This part carries the telescopic camera mast of a patrol robot on its steel deck; 100 are needed a year. From the mast's axis and the deck's top (x left, y rearward), the deck has M6 threads at x ±111, y ±42, and the mast's 130 mm square foot rests 68 mm up, with M8 threads at ±55 both ways, screwed from below. A gearbox, 50 (x) x 60 x 40 deep, already hangs under the foot on the axis; its 42 mm motor lies 32 below the foot at y +14 and reaches x +76. Leads leave the foot at y -33.5 through a 16 mm bore and run out to the rear. Hard stops and sills rock the mast with 60 N m, mostly fore and aft. Neighbours leave 67 mm ahead of the axis and 70 behind it, and a battery socket on the deck leaves 127 to the left. The room is dry.

The mast needs a stiff bridge with a motor under it, and the leads need a way out at the back. One strip of 5 mm 5052, laser cut and bent four times, makes a hat: two feet, two legs and a top, open at front and rear. At 100 a year this needs no tool.

The legs stand along the direction of travel, 130 mm long, so fore-and-aft rocking loads them in their own plane: 60 N m over 28,000 mm³ is 2 MPa. It also pulls one screw of each foot with 357 N, which bends that half of the foot to about 42 MPa at the hole; 5052-H32 yields at about 190 MPa. Sideways, each leg takes 364 N, which bends the foot to about 21 MPa at its screw holes.

The hanging gearmotor is longer than the top's opening seems to allow. The pedestal goes on 16 mm to one side, where the opening spans x -27 to +78, and then slides back under the foot. The opening's front bay, to y -49, clears the leads. The inner bend radius is 8 mm, and the M6 heads stand clear of the bends. The deck holes are 7 mm, for some adjustment.

CAD program (build123d, mm):

```python
"""Pedestal. The mast's axis is at x = y = 0, the deck's top at z = 227."""

from build123d import *

CLEAR = {1.6: 1.8, 3: 3.4, 4: 4.5, 5: 5.5, 6: 6.6, 8: 9}
PLATE_T = 5
PLATE_R = 8  # inner radius of the bends
BULKHEAD_TOP = 222
DECK_T = 5
DECK_Z = BULKHEAD_TOP + DECK_T
PEDESTAL_W, PEDESTAL_L, PEDESTAL_FOOT, PEDESTAL_SCREW = 170, 130, 125, (111, 42)
PEDESTAL_OPENING = [(-43, -33), (-14, -33), (-14, -49), (28, -49), (28, -10), (62, -10), (62, 38), (-43, 38)]
FOOT_Z = 295
FOOT_BOLT = 55


def corners(x, y):
    return [(-x, -y), (x, -y), (x, y), (-x, y)]


def disc(d, z0, z1, at=((0, 0),), plane=Plane.XY, mode=Mode.ADD):
    with BuildSketch(plane.offset(z0)) as section:
        with Locations(*at):
            Circle(d / 2)
    extrude(section.sketch, z1 - z0, mode=mode)


def prism(outline, z0, z1, r=0, plane=Plane.XY, mode=Mode.ADD):
    with BuildSketch(plane.offset(z0)) as section:
        Polygon(*outline, align=None)
        if r:
            fillet(section.vertices(), r)
    extrude(section.sketch, z1 - z0, dir=plane.z_dir, mode=mode)


def hole(d, z0, z1, at=((0, 0),), plane=Plane.XY):
    disc(d, z0, z1, at, plane, Mode.SUBTRACT)


def folded(line, t, z0, z1, plane, r=None):
    """Sheet of thickness t, bent along its middle line at an inner radius r."""
    with BuildSketch(plane.offset(z0)) as section:
        with BuildLine():
            FilletPolyline(*line, radius=(r or t) + t / 2)
        trace(line_width=t)
    extrude(section.sketch, z1 - z0, dir=plane.z_dir)


def both_sides(half):
    return half + [(-x, y) for x, y in reversed(half) if x]


x, low, high = (PEDESTAL_W - PLATE_T) / 2, DECK_Z + PLATE_T / 2, FOOT_Z - PLATE_T / 2
with BuildPart() as pedestal:
    folded(both_sides([(PEDESTAL_FOOT, low), (x, low), (x, high)]), PLATE_T, -PEDESTAL_L / 2, PEDESTAL_L / 2, Plane.XZ, PLATE_R)
    prism(PEDESTAL_OPENING, high - PLATE_T, FOOT_Z, 4, mode=Mode.SUBTRACT)
    hole(CLEAR[8], high - PLATE_T, FOOT_Z, corners(FOOT_BOLT, FOOT_BOLT))
    hole(7, DECK_Z, low + PLATE_T, corners(*PEDESTAL_SCREW))

result = pedestal.part
```
